- Closes the service opening in the right flank of a robot's moulded, bell-shaped skirt. It must lie flush and look like part of it.
- Datum: y from the robot's centre, front negative; z from the floor; mm.
- Nominal outline, (y, z, corner radius): (−215, 373, 88), (−215, 247, 38), (−105, 211, 200), (58, 211, 68), (58, 373, 90). The skirt is cut 0.5 outside it.
- Skin half width: 227 at z 190, 203 at 260, 181 at 330, 159 at 410.
- A frame behind the opening has a locating lip, 2.5 under the skin, reaching 2.5 inside the outline.
- It offers five seats 7 under the skin, for 2.9 mm tapping screws, at (−148, 358), (−189, 330), (−186, 255), (−50, 224), (25, 332).
- Opened by students with a screwdriver. A child may lean on it with 40 N.
- Dry rooms, 20 a year.

The outer face is a piece of the skirt's own double-curved surface. Forming it would need a tool for only 20 pieces a year, so it is printed in nylon powder and painted white.

The panel is 4 mm thick. Its edge stays 0.5 mm inside the nominal outline, which leaves an even 1 mm gap to the skirt. Round the back edge a step leaves 2.2 mm of thickness, so the panel lies over the frame's lip with 0.3 mm to spare. The lip only guides it, with 0.3 mm of play all round. The screws have 0.2 mm each way in their 3.3 mm holes, so they set its place as well as clamp it.

At the five screws, 10 mm bosses reach down to the seats, 7 mm under the skin. The heads are sunk 3 mm, with 4 mm of nylon under them.

A 22 mm hole near the rear gives a finger grip, since a flush panel otherwise offers no edge to pull.

The part in CadQuery (millimetres):

```python
"""Side hatch right."""

import math
import cadquery as cq

SKIRT = (
    (35, 247, -285, 189, -72, 2.8, 2.35), (52, 256, -296, 197, -72, 2.8, 2.4), (82, 256, -298, 199, -72, 2.8, 2.4),
    (128, 246, -291, 198, -70, 2.85, 2.4), (190, 227, -280, 189, -65, 2.9, 2.3), (260, 203, -268, 166, -61, 2.9, 2.2),
    (330, 181, -257, 129, -57, 2.9, 2.2), (410, 159, -239, 94, -51, 2.95, 2.2), (490, 144, -210, 75, -46, 3, 2.2),
    (580, 133, -170, 63, -42, 3.1, 2.3), (680, 127, -139, 54, -40, 3.3, 2.4), (765, 124, -123, 48, -38, 3.5, 2.5),
    (783, 121, -119, 45, -38, 3.5, 2.5), (792, 112, -110, 37, -38, 3.4, 2.5), (796, 98, -99, 26, -38, 3.2, 2.6))
LIP, LIP_DEPTH, LIP_PLAY = 2.8, 2.5, 0.2  # a frame is located by a lip in the routed opening: width, depth under the skin, play
SEAM = 1.0  # the gap round a hatch or panel
HATCH = ((-215, 373, 88), (-215, 247, 38), (-105, 211, 200), (58, 211, 68), (58, 373, 90))  # (y, z, corner radius)
HATCH_SCREWS, HATCH_SEAT = ((-148, 358), (-189, 330), (-186, 255), (-50, 224), (25, 332)), 7
HATCH_FINGER_HOLE = (4, 297, 22)  # y, z, diameter
CLEAR = {2: 2.4, 2.2: 2.6, 2.5: 2.9, 2.9: 3.3, 3: 3.4, 4: 4.5, 4.2: 4.7, 5: 5.5}
HEAD_SINK = 3
PANEL_T = 4
PLAY = 0.3  # between the panel's step and the frame's lip, above and beside it


def eased(rows, count):
    """So many rows at even steps, on curves that pass through the given ones and never overshoot them."""
    steps = [math.hypot(b[0] - a[0], max(abs(v - u) for u, v in zip(a[1:4], b[1:4]))) for a, b in zip(rows, rows[1:])]
    rates = [[(v - u) / h for u, v in zip(a, b)] for a, b, h in zip(rows, rows[1:], steps)]
    slopes = [rates[0], *([2 * p * q / (p + q) if p * q > 0 else 0 for p, q in zip(a, b)] for a, b in zip(rates, rates[1:])), rates[-1]]
    run, out = [sum(steps[:i]) for i in range(len(rows))], []
    for i in range(count):
        s = run[-1] * i / (count - 1)
        k = min(sum(r <= s for r in run) - 1, len(steps) - 1)
        t, h = (s - run[k]) / steps[k], steps[k]
        out.append(tuple((1 + 2 * t) * (1 - t) ** 2 * a + t * (1 - t) ** 2 * h * p + t * t * (3 - 2 * t) * b + t * t * (t - 1) * h * q
                         for a, b, p, q in zip(rows[k], rows[k + 1], slopes[k], slopes[k + 1])))
    return out


fine = eased(SKIRT, 300)


def row_at(table, z):
    """The row at a height; beyond the ends, the end row."""
    k = min(max(sum(row[0] < z for row in table), 1), len(table) - 1)
    t = min(max((z - table[k - 1][0]) / (table[k][0] - table[k - 1][0]), 0), 1)
    return (z, *(a + (b - a) * t for a, b in zip(table[k - 1][1:], table[k][1:])))


def rim_point(row, angle):
    """The point of a row's outline at an angle from straight ahead, toward +x."""
    z, half, front, back, widest, full_front, full_back = row
    s, c = math.sin(angle), math.cos(angle)
    depth, full = (widest - front, full_front) if c > 0 else (back - widest, full_back)
    reach = (abs(s) ** full + abs(c) ** full) ** (-1 / full)
    return cq.Vector(half * s * reach, widest - depth * c * reach, z)


def lofted(outlines):
    """A smooth solid through closed outlines of equally many points."""
    knots = list(range(len(outlines[0]) + 1))
    wires = [cq.Wire.assembleEdges([cq.Edge.makeSpline(points, periodic=True, parameters=knots)]) for points in outlines]
    return cq.Workplane(obj=cq.Solid.makeLoft(wires))


def body(rows, count=22, around=28):
    """The solid through rows (z, half width, front y, back y, widest y, fullness in front, fullness behind)."""
    angles = [math.pi + 2 * math.pi * k / around for k in range(around)]
    return lofted([[rim_point(row, a) for a in angles] for row in eased(rows, count)])


def skin_x(y, z):
    _, half, front, back, widest, full_front, full_back = row_at(fine, z)
    depth, full = (widest - front, full_front) if y < widest else (back - widest, full_back)
    return half * (1 - (abs(y - widest) / depth) ** full) ** (1 / full)


def on_flank(y, z):
    """The plane on the left flank of the skirt, its z pointing out."""
    way = cq.Vector(2, skin_x(y - 1, z) - skin_x(y + 1, z), skin_x(y, z - 1) - skin_x(y, z + 1))
    return cq.Plane(origin=(skin_x(y, z), y, z), xDir=cq.Vector(0, 0, 1).cross(way), normal=way)


def rods(places, d, top, bottom):
    """A cylinder on the z axis of each place, between two heights."""
    return cq.Compound.makeCompound(
        [cq.Workplane(place).workplane(offset=bottom).circle(d / 2).extrude(top - bottom).val() for place in places])


def rounded(corners, x):
    """The outline at x with corners (y, z, radius)."""
    face = cq.Face.makeFromWires(cq.Wire.makePolygon([cq.Vector(x, y, z) for y, z, _ in corners], close=True))
    for y, z, r in corners:
        corner = cq.Vector(x, y, z)
        face = face.fillet2D(r, [min(face.Vertices(), key=lambda v: (v.Center() - corner).Length)])
    return face.outerWire()


hatch_spots = [on_flank(y, z) for y, z in HATCH_SCREWS]
skirt_body = body(SKIRT)


def skirt_room(depth):
    """All that lies so deep under the skin."""
    skin = max(skirt_body.val().Faces(), key=lambda face: face.Area())
    low, high = SKIRT[0][0] + depth, SKIRT[-1][0] - depth
    u0, u1, v0, v1 = skin._uvBounds()
    levels = [0, 0.02, 0.04, *(k / 24 for k in range(2, 22)), 0.9, 0.93, 0.95, 0.97, 0.985, 1]  # closer where the skin turns in
    outlines = []
    for v in levels:
        spots = [skin.normalAt(float(u0 + (u1 - u0) * k / 28), float(v0 + (v1 - v0) * v)) for k in range(28)]
        outlines.append([point - normal * depth for normal, point in spots])
    for k, z in ((0, low - 0.5 * depth), (-1, high + 0.1 * depth)):
        outlines[k] = [cq.Vector(p.x, p.y, z) for p in outlines[k]]
    return lofted(outlines).intersect(cq.Workplane("XY", origin=(0, 0, low)).rect(800, 800).extrude(high - low))


def hatch_prism(gap):
    outline = rounded(HATCH, 110)
    return cq.Workplane("YZ", origin=(110, 0, 0)).newObject(outline.offset2D(gap, "arc")).toPending().extrude(190)


def rebate():
    room = skirt_room(LIP_DEPTH - PLAY)
    return room.intersect(hatch_prism(SEAM)).cut(hatch_prism(SEAM / 2 - LIP_PLAY - LIP - PLAY))


def make_side_hatch_left():
    y, z, d = HATCH_FINGER_HOLE
    return (
        skirt_body.intersect(hatch_prism(-SEAM / 2))
        .cut(skirt_room(PANEL_T).cut(rods(hatch_spots, 10, 3, -HATCH_SEAT)))
        .cut(rebate())
        # clearance holes under the screw heads, with counterbores for the heads
        .cut(rods(hatch_spots, CLEAR[2.9], 0.5 - HEAD_SINK, -HATCH_SEAT - 0.5 - HEAD_SINK))
        .cut(rods(hatch_spots, 6.2, 8 - HEAD_SINK, -HEAD_SINK))
        .cut(rods([on_flank(y, z)], d, 5, -10))
    )


def make_side_hatch_right():
    return make_side_hatch_left().mirror("YZ")


result = make_side_hatch_right()
```
